Please design one side of the square frame in a vacuum glass lifter. The frame is 400 mm outside, and its hollow inside also stores vacuum at -70 kPa, so air must pass freely round both corners and nothing may leak. At each end you meet a neighbour at right angles, 60 mm wide and 40 mm high with a 54 × 34 mm bore.

On your outer face, at mid-height and 18 mm either side of the middle, sit two threaded ports whose spigots are 17.8 mm across and 3 mm long. An 8 mm deck is fixed under the frame, lapping 15 mm beneath you. A cup beam leaves each corner; if part of the vacuum fails, the longer one brings 1.8 kN m onto its corner. It lives outdoors, and 600 a year are needed.

To join the neighbours' bores without a step I use the same section, 60 × 40 × 3 rectangular tube in S355. Both ends are sawn at 45°, 400 mm on the outer face and 280 mm on the inner. The mitre leaves the full bore open round the corner and gives one plain seam to weld airtight. A butt joint would need an opening cut in one side and a cap on its end.

Strength is checked for the failure case. If this tube took the whole 1.8 kN m in bending, its 6.8 cm³ would see about 265 MPa, under the 355 MPa yield. The weld at the corner will see more locally, so it should be inspected after such an event.

Two 18 mm holes through the outer wall locate the port spigots with 0.2 mm of clearance. They go through that wall only; a hole opposite would be one more leak to close.

CAD program (build123d, mm):

```python
"""Cross tube."""

from math import cos, radians, sin
from build123d import *

FRAME_SIDE = 400
TUBE_W, TUBE_H, TUBE_R = 60, 40, 5
TUBE_WALL = 3
FRAME_MID = (FRAME_SIDE - TUBE_W) / 2
PORT_HOLE = 18
PUMP_PORT_Y = 18
CUT = Mode.SUBTRACT


def polar(r, angle):
    return r * cos(radians(angle)), r * sin(radians(angle))


def rod(d, z0, z1, at=((0, 0),), on=Plane.XY, mode=Mode.ADD):
    with BuildSketch(on.offset(z0)) as circles:
        with Locations(*at):
            Circle(d / 2)
    extrude(circles.sketch, z1 - z0, mode=mode)


def bore(d, z0, z1, at=((0, 0),), on=Plane.XY):
    rod(d, z0, z1, at, on, CUT)


def box_tube(w, h, wall, x0, x1, start=0, end=0, r=TUBE_R):
    """Hollow section along X, sawn with a mitre at each end."""
    with BuildSketch(Plane.YZ.offset(x0 - w)) as section:
        RectangleRounded(w, h, r)
        RectangleRounded(w - 2 * wall, h - 2 * wall, r - wall, mode=CUT)
    extrude(section.sketch, x1 - x0 + 2 * w)
    split(bisect_by=Plane((x0, 0, 0), z_dir=(*polar(1, -start), 0)), keep=Keep.TOP)
    split(bisect_by=Plane((x1, 0, 0), z_dir=(*polar(1, -end), 0)), keep=Keep.BOTTOM)


with BuildPart() as tube:
    box_tube(TUBE_W, TUBE_H, TUBE_WALL, -FRAME_MID, FRAME_MID, -45, 45)
    bore(PORT_HOLE, -TUBE_W, 0, [(-PUMP_PORT_Y, 0), (PUMP_PORT_Y, 0)], Plane.XZ)

result = tube.part
```
